- Holds three range sensors behind the front cover of a mobile robot, aimed through holes in it.
- Datum: x ahead of the wheel axle, y from the middle, z from the floor.
- Hole pairs in the cover: y ±9 at z 124; on each side y 72 at z 140 with y 88 at z 134. The cover's outer face lies at about x 314 in the middle and x 295 at the sides, where it turns about 23° outward. It is 3 mm thick.
- Each sensor is 30 × 14 × 14 mm, 9 g, with ears 46 mm long and screw holes 38 mm apart. It looks square to the cover, its front 1.6 mm behind the inner face.
- Floor plate: top at z 68, M4 threads at x 225, y ±28 and ±70.
- Keep clear: battery up to x 215; a 9 mm post at (226, 0); cover lugs from x 245, y ±3 to ±44, up to z 92.
- Indoors, 40 a year.

Three seats at three different angles must hold their aim, while the load is only 9 g each. A single print in resin sets all the angles at once; folded sheet would need three brackets and adjustment.

A 6 mm wall stands at x 232 to 238, in the gap between the post and the lugs. It is 156 mm wide and reaches z 136. Two 6 mm feet run back from it to x 218, short of the battery, and take the four M4 screws. They start 14 mm from the middle, so the post stands free between them.

From high on the wall, 12 mm round struts reach forward over the lugs to the seats. Each seat is a block 46 × 14 mm and 9 mm deep, square to its sensor. That backs the full length of the ears and gives depth for the 2.3 mm pilot holes of thread-forming screws.

The part in FreeCAD (millimetres):

```python
"""Nose frame. Holds the three range sensors of the nose."""

import math

import FreeCAD as App
import Part
from FreeCAD import Vector

FORMED_WALL = 3  # vacuum-formed covers
RIM = (-212, 258, 166, 2.35, 246, 292, 198)  # where dome and deck meet
DOME = [(-224, 257, 207, 2.07, 38, 38, 38), (-238, 276, 212, 2.1, 56, 56, 56), (-258, 303, 219, 2.15, 88, 94, 84), (-266, 314, 221, 2.2, 132, 148, 120), (-259, 304, 216, 2.25, 180, 212, 153),
        (-241, 285, 199, 2.3, 220, 266, 179), RIM, (-150, 185, 100, 2.3, 288, 315, 257), (-60, 64, 30, 2, 322, 322, 322)]
DOME_DRAFT = 14  # each half's oval has its middle so far beyond the seam, so that it leaves its tool
CHASSIS_Z, CHASSIS_T = 58, 10
FLOOR = CHASSIS_Z + CHASSIS_T
X = Vector(1, 0, 0)


def even(rows, count=18):
    """Rows at even steps, on curves that pass through the given ones and never overshoot them."""
    steps = [math.dist(a, b) for a, b in zip(rows, rows[1:])]
    rates = [[(v - u) / h for u, v in zip(a, b)] for a, b, h in zip(rows, rows[1:], steps)]
    slopes = [rates[0], *([2 * p * q / (p + q) if p * q > 0 else 0 for p, q in zip(a, b)] for a, b in zip(rates, rates[1:])), rates[-1]]
    out = []
    for i in range(count):
        s, k = i * sum(steps) / (count - 1), 0
        while k < len(steps) - 1 and s > steps[k]:
            s, k = s - steps[k], k + 1
        t, h = s / steps[k], steps[k]
        out.append([(1 + 2 * t) * (1 - t) ** 2 * a + t * (1 - t) ** 2 * h * p + t * t * (3 - 2 * t) * b + t * t * (t - 1) * h * q
                    for a, b, p, q in zip(rows[k], rows[k + 1], slopes[k], slopes[k + 1])])
    return out


def hoop(points):
    curve = Part.BSplineCurve()
    curve.interpolate(Points=points, PeriodicFlag=True, Parameters=[float(k) for k in range(len(points) + 1)])
    return Part.Wire([curve.toShape()])


def oval(x0, x1, y0, y1, fullness, count=24, first=2.5):
    """Points (x, y) round a superellipse."""
    turns = [2 * math.pi * (k + first) / count for k in range(count)]
    reach = [(abs(math.cos(t)) ** fullness + abs(math.sin(t)) ** fullness) ** (-1 / fullness) for t in turns]
    return [((x0 + x1 - (x1 - x0) * r * math.cos(t)) / 2, (y0 + y1 - (y1 - y0) * r * math.sin(t)) / 2) for t, r in zip(turns, reach)]


def base_ring(x0, x1, width, fullness, rear, middle, front, beyond):
    """One ring of the base: an oval in plan, arched from the side."""
    ring = []
    for x, y in oval(x0, x1, -width, width + 2 * beyond, fullness):
        s = (2 * x - x0 - x1) / (x1 - x0)
        ring.append(Vector(x, y, middle + s * (front - rear) / 2 + s * s * ((front + rear) / 2 - middle)))
    return ring


def dome_surface():
    rings = [hoop(base_ring(*row, DOME_DRAFT)) for row in even(DOME, 30)]
    return Part.makeLoft(rings, False, False, False, 8).Faces[0].Surface


CLEAR = 4.5  # for M4
NOSE_FEET = [(225, y) for y in (-70, -28, 28, 70)]
RANGER = (30, 14, 14)
RANGER_SCREWS = [(19, 0), (-19, 0)]
RANGER_LENS = 9
RANGER_EARS = 46
PILOT = 2.3
RANGE_HOLES = [(RANGER_LENS, 124), (72, 140), (88, 134)]  # y, z, beside the front seam


def on_dome(dome, start):
    """Where a line from the front meets the right half of the dome, and the normal there."""
    hits = dome.intersectCS and Part.Line(start, start + X).intersectCS(dome)[0] if False else Part.Line(start, start + X).intersectCS(dome)[0]
    hit = max(hits, key=lambda p: p.X)
    point = Vector(hit.X, hit.Y, hit.Z)
    normal = dome.normal(*dome.parameter(point))
    return point, normal * (-1 if normal.x < 0 else 1)


def nose_sensor_places():
    """Left, middle and right, each just behind its pair of holes."""
    dome = dome_surface()
    spots = [on_dome(dome, Vector(500, -y, z)) for y, z in RANGE_HOLES]
    spots = [(Vector(p.x, -p.y, p.z), Vector(n.x, -n.y, n.z)) for p, n in spots[::-1]] + spots
    places = []
    for (p, m), (q, n) in zip(spots[::2], spots[1::2]):
        along = (p - q).normalize()
        out = (m + n - along * along.dot(m + n)).normalize()
        at = (p + q) * 0.5 - out * (FORMED_WALL + 1.6 + RANGER[2])
        places.append(App.Placement(at, App.Rotation(along, out.cross(along), out, "ZXY")))
    return places


NOSE_WALL_X, NOSE_HALF, NOSE_T = 232, 78, 6


def strut(start, end, d):
    return Part.makeCylinder(d / 2, (end - start).Length, start, end - start)


front = NOSE_WALL_X + NOSE_T
part = Part.makeBox(NOSE_T, 2 * NOSE_HALF, 136 - FLOOR, Vector(NOSE_WALL_X, -NOSE_HALF, FLOOR))
part = part.fuse([Part.makeBox(front - 218, NOSE_HALF - 14, NOSE_T, Vector(218, y, FLOOR)) for y in (14, -NOSE_HALF)]).removeSplitter()
for place in nose_sensor_places():
    back = place.multVec(Vector(0, 0, -4))
    ears = Part.makeBox(RANGER_EARS, RANGER[1], 9, Vector(-RANGER_EARS / 2, -RANGER[1] / 2, -9))
    part = part.fuse(strut(Vector(front - NOSE_T / 2, 0.8 * back.y, 122), back, 12))
    part = part.fuse(ears.transformed(place.toMatrix())).removeSplitter()
    part = part.cut([Part.makeCylinder(PILOT / 2, 9, Vector(x, y, -9)).transformed(place.toMatrix()) for x, y in RANGER_SCREWS])
part = part.cut([Part.makeCylinder(CLEAR / 2, NOSE_T + 0.4, Vector(x, y, FLOOR - 0.2)) for x, y in NOSE_FEET])

result = part.removeSplitter()
Part.show(result)
```
